This is the inner end wall of a sheet-metal cover over a bearing. A shaft passes through it, yet the cover must lift straight off with the shaft in place.

Take the middle of the wall's lower edge as datum. The cover's shell, which the wall closes, is 278 mm wide and 205 mm high outside, with 45° shoulders of 70 mm and an outer bend radius of 3.1 mm. The shaft is 70 mm in diameter, its axis nominally 79.7 mm up, and between 77.7 and 82.2 mm from machine to machine, as the bearing is shimmed to align it; it turns a quarter turn each way and doesn't shift. Along the shaft there is 17 mm between its flange and the bearing housing for this wall to stand in.

A large plate on the shaft's flange, 22 mm away, catches most of the spatter. We build 120 machines a year, with one each.

The outline follows the shell, so that the weld runs along one even edge: 278 × 205 mm with the same shoulders, and 3.1 mm radii at the upper corners to match the bends. Laser-cut DC01 of 1.52 mm, like common cover sheet, welds to it without burning through.

The opening is the real decision. A round hole would trap the shaft, and the cover could come off only after the bearing. I use a slot, open at the bottom, with its round end centred on the shaft's nominal height, 79.7 mm up. The cover then drops over the shaft and lifts off again.

The slot is 78 mm wide, 4 mm clear of the shaft on each side, enough for a cover placed by hand on loose screw holes. Above the shaft the 4 mm falls to 1.5 mm with the thickest shim, which still clears. It leaves an open strip below the shaft. I accept that, because the plate 22 mm in front shelters it. The wall keeps 100 mm of sheet on each side of the slot.

CAD program (FreeCAD, mm):

```python
"""Idler hood shield. The inner end of the idler hood, slotted to drop over the trunnion."""

import FreeCAD as App
import Part
from FreeCAD import Vector

gauge_16 = 1.52
tilt_z = 582  # height of the shaft's axis above the floor; here the shaft runs along z
pad_depth = 2
block_h, shim_t = 79.4, 2.28  # centre height of a UCP214 pillow block; its shim is picked from 0.3 to 4.76 to align it
idler_cap_z = tilt_z - block_h - shim_t + pad_depth
idler_cap_w = 308
bend_r = 1.6
idler_hood = dict(x=272, length=216, half=139, height=205, shoulder=70, flange=idler_cap_w / 2, holes=(28, 108, 188), hole_y=148)
shield_slot = 78


def gable(half, low, high, shoulder):
    """An outline with upright sides and two sloping shoulders."""
    return [(half, low), (half, high - shoulder), (half - shoulder, high), (shoulder - half, high), (-half, high - shoulder), (-half, low)]


def hood_end(hood):
    points = [Vector(x, y, 0) for x, y in gable(hood["half"], 0, hood["height"], hood["shoulder"])]
    outline = Part.makePolygon(points + points[:1])
    end = Part.Face(outline).extrude(Vector(0, 0, gauge_16))
    corners = [e for e in end.Edges if e.BoundBox.ZLength > gauge_16 / 2 and e.CenterOfMass.y > 1]
    return end.makeFillet(bend_r + gauge_16, corners)


slot_r = shield_slot / 2
slot_y = tilt_z - idler_cap_z
bottom_right = Vector(slot_r, -slot_y, 0)
top_right = Vector(slot_r, slot_y, 0)
top_left = Vector(-slot_r, slot_y, 0)
bottom_left = Vector(-slot_r, -slot_y, 0)
slot = Part.Wire([
    Part.LineSegment(bottom_right, top_right).toShape(),
    Part.Arc(top_right, Vector(0, slot_y + slot_r, 0), top_left).toShape(),
    Part.LineSegment(top_left, bottom_left).toShape(),
    Part.LineSegment(bottom_left, bottom_right).toShape(),
])

shield = hood_end(idler_hood).cut(Part.Face(slot).extrude(Vector(0, 0, gauge_16)))

result = shield
Part.show(result)
```
